Please design the stiffener along the top edge of a robot's ramming wall. There is one at each end of the robot, two a year.

Datum: the middle of the wall's upper edge, on the inner face. Two corner posts stand against the wall, with their near edges 157 mm to either side and their tops 3 mm below the datum. The stiffener lies level with their tops and joins both posts, which are mild steel, and the wall, which is stainless steel 304. Two upright gussets, each 3 mm thick, prop it from below and behind. They cover 49 to 52 mm either side of the middle, and end 6 mm below the datum. From there down to 24 mm below the datum they stand 3 mm off the wall.

The robot rams with 4,500 N, of which half reaches this edge. Take it as one blow anywhere along the length.

The front stiffener also carries two clips for motor leads, each on an M4 bolt from above, 75 mm either side of the middle and 12 mm in from the wall. A castor's arm moves below, so the leads must stay on top. Both ends get the same piece.

The worst blow lands midway between a gusset and a post, a free length of 105 mm. With 2,250 N there, and the ends taken as hinged, the bending is 2,250 x 105 / 4 = 59 N m.

A 20 x 20 x 3 steel angle has a section of about 280 mm³, which gives 211 MPa against S235's 235. That is close, but it counts nothing from the wall it is welded to.

One leg lies down the wall for the weld, which takes 309L wire because the wall is stainless. The other points inward and gives the depth that resists the blow. It also makes a level seat for the lead clips, so they need no bracket: two 4.5 mm holes, 12 mm from the heel.

The bar is sawn square to 314 mm, which fills the space between the posts. The holes are drilled before welding.

The part in build123d (millimetres):

```python
"""End waist rail.

The origin is one end of the heel, 157 mm to the side of the brief's datum and 3 mm below it.
x runs along the wall, y down it and z inward.
"""

import math
from build123d import *

END_Y = 185
BOTTOM = 30  # lower edge of the walls
WINDOW_SCREWS_Z = (44, 263)
WAIST_W, WAIST_T = 20, 3  # angle along the walls' upper edges
RIB_W = 28
FLOOR_SCREW_IN = 14
CLEAR = {3: 3.4, 4: 4.5, 5: 5.5, 6: 6.6, 8: 9}  # clearance holes, ISO 273
NUT_HOLE = {6: 8, 8: 10.5, 10: 12.5}
WAIST_CLIPS_Y, WAIST_CLIP_IN = (-75, 75), 12  # on the front waist rail, they keep the right motor's leads off the castor's arm and spring
END_WAIST_L = 2 * (END_Y - RIB_W)


def at(point, z_dir, x_dir=None):
    return Plane(origin=point, x_dir=x_dir, z_dir=z_dir).location


def angle_bar(width, wall, length, start=0, end=0, flat_holes=(), upright_holes=(), hole_in=FLOOR_SCREW_IN):
    """Steel angle along x with its heel on the axis, mitred at start and end, with holes for M6 weld nuts or rods."""
    with BuildPart() as bar:
        with BuildSketch(Plane.YZ):
            Polygon((0, 0), (width, 0), (width, wall), (wall, wall), (wall, width), (0, width), align=None)
        extrude(amount=length)
        with BuildSketch():
            Polygon((0, 0), (length, 0), (length - width * math.tan(math.radians(end)), width), (width * math.tan(math.radians(start)), width), align=None)
        extrude(amount=width, mode=Mode.INTERSECT)
        for x in flat_holes:
            with Locations((x, hole_in)):
                Hole(NUT_HOLE[6] / 2)
        for x in upright_holes:
            with Locations(at((x, 0, WINDOW_SCREWS_Z[0] - BOTTOM), (0, -1, 0))):
                Hole(NUT_HOLE[6] / 2)
    return bar.part


WAIST_CLIP_SCREWS = [(END_WAIST_L / 2 + y, 0, WAIST_CLIP_IN) for y in WAIST_CLIPS_Y]

with BuildPart() as rail:
    add(angle_bar(WAIST_W, WAIST_T, END_WAIST_L))
    with Locations([at(point, (0, -1, 0)) for point in WAIST_CLIP_SCREWS]):
        Hole(CLEAR[4] / 2)

result = rail.part
```
